This closes the back of a tilting camera head that works flooded, so it needs no seal and sees no pressure. Datum: where the pan and tilt axes cross; x runs along the tilt axis, y aft, z up.

The front half ends at y = 0. There it follows a ball of 84 mm radius below the tilt axis and a drum of 58 mm radius above it, and the back should carry on that surface. Two cheeks of the front half reach aft on both sides, 99 mm apart. M3 countersunk screws come inward through them at y = 43, z = ±24, and end 6 mm inside the cheeks. A fixed frame crosses 60 mm above the tilt axis, and the head turns ±90 degrees under it. Inside, a 30 mm motor lies along x at y = 36, z = 0. It comes off whenever an instrument is changed. 30 a year, sea water.

With no pressure on it, a 3 mm PA12 shell is enough, and sintering makes the ball-and-drum shape at 30 a year without a mould. It is printed standing on its rim.

The shell is a curved band 98.4 mm wide, 0.3 mm clear of each cheek, and starts 0.3 mm behind the front half. It has no side walls, because the cheeks close the sides.

Its back is flat at y = 58. When the head tilts 90 degrees that flat turns up under the frame and clears it by 2 mm; a full ball of 84 mm would hit it. Inside, the wall stands at y = 55, 4 mm behind the motor.

Four lugs, 10 mm square in section, take the screws at y = 43, z = ±24, and clear the motor by 4 mm above and below. Each has a 4 mm hole, 8 mm deep, for a metal M3 insert, since the cover is removed often and nylon threads would strip.

The part in build123d (millimetres):

```python
"""Head cover."""

import math
from build123d import *

FAR = 400
INSERT_LEN = {3: 6, 5: 10, 10: 13}
SINTER_GAP = 0.3
CORNERS = ((1, 1), (-1, 1), (-1, -1), (1, -1))
HEAD_R, HEAD_DRUM_R, HEAD_WALL, HEAD_HALF, HEAD_ROOM_HALF = 84, 58, 3, 63.5, 49.5
COVER_SCREW = (43, 24)


def frame(origin, z_dir, x_dir=None):
    return Location(Plane(origin, x_dir=x_dir, z_dir=z_dir))


def across(y):
    """The plane square to the y axis at y; it faces forward."""
    return Plane.XZ.offset(-y)


def outline(points):
    """A closed face through (a, b) points; (a, b, r) is reached by an arc of radius r, clockwise if r is positive."""
    edges = []
    for start, end in zip(points, [*points[1:], points[0][:2]]):
        a, b = Vector(*start[:2]), Vector(*end[:2])
        if a == b:
            continue
        if len(end) == 2:
            edges.append(Edge.make_line(a, b))
        else:
            rise = abs(end[2]) - math.sqrt(end[2] ** 2 - (b - a).length ** 2 / 4)
            left = Vector(0, 0, 1).cross(b - a).normalized()
            edges.append(Edge.make_three_point_arc(a, (a + b) / 2 + left * math.copysign(rise, end[2]), b))
    return Face(Wire(edges))


def turned(points, axis=Axis.Z):
    """A body of revolution from its half section (radius, place along the axis)."""
    with BuildPart() as body:
        with BuildSketch(Plane.XZ if axis == Axis.Z else Plane.XY):
            add(outline(points))
        revolve(axis=axis)
    return body.part


def hole(at, along, d, depth, **more):
    return dict(at=tuple(at), along=tuple(along), d=d, depth=depth, **more)


def insert_hole(at, along, size, deeper=2):
    return hole(at, along, size + 1, INSERT_LEN[size] + deeper)


def drill(holes):
    """Takes the holes out of the piece that is being built; a depth is that of the full diameter."""
    tools = []
    for h in holes:
        r, depth = h.get("ream", h["d"]) / 2, h["depth"]
        wall = [(r, depth), (0, depth + 0.6 * r)]
        if "tap" in h:
            wall = [(h["tap"] / 2, 0), (h["tap"] / 2, h["tap_depth"]), (r, h["tap_depth"]), *wall]
        elif "countersink" in h:
            wall = [(h["countersink"] / 2, 0), (r, h["countersink"] / 2 - r), *wall]
        elif "counterbore" in h:
            wide, deep = h["counterbore"]
            wall = [(wide / 2, 0), (wide / 2, deep), (r, deep), *wall]
        else:
            wall = [(r, 0), *wall]
        section = Plane.XZ * outline([(0, -0.2), (wall[0][0], -0.2), *wall[1:]] if wall[0][0] == wall[1][0] else [(0, -0.2), (wall[0][0], -0.2), *wall])
        tools.append(frame(h["at"], h["along"]) * Solid.revolve(section, 360, Axis.Z))
    if tools:
        add(tools, mode=Mode.SUBTRACT)


def barrel(wall, half):
    """The head less a wall: a ball with two flanks, cut back to a drum where it passes under the fixed frame."""
    radius, drum_r = HEAD_R - wall, HEAD_DRUM_R - wall
    rim = math.sqrt(radius ** 2 - half ** 2)
    with BuildPart() as body:
        add(Rot(0, 90, 0) * turned([(0, -half), (rim, -half), (rim, half, -radius), (0, half)]))
        extrude(Plane.YZ * outline([(drum_r, -FAR), (drum_r, 0), (-drum_r, 0, -drum_r), (-drum_r, -FAR)]), FAR, both=True, mode=Mode.INTERSECT)
    return body.part


COVER_HALF = HEAD_ROOM_HALF - SINTER_GAP
COVER_INSERTS = [insert_hole((sx * COVER_HALF, COVER_SCREW[0], sz * COVER_SCREW[1]), (-sx, 0, 0), 3) for sx, sz in CORNERS]

with BuildPart() as cover:
    add(barrel(0, COVER_HALF))
    add(barrel(HEAD_WALL, HEAD_HALF), mode=Mode.SUBTRACT)
    split(bisect_by=across(SINTER_GAP), keep=Keep.BOTTOM)
    with BuildPart():  # four lugs
        with Locations(*[(sx * (COVER_HALF - 5), COVER_SCREW[0] + 15, sz * COVER_SCREW[1]) for sx, sz in CORNERS]):
            Box(10, 40, 10)
        add(barrel(1, HEAD_HALF), mode=Mode.INTERSECT)
    drill(COVER_INSERTS)

result = cover.part
```
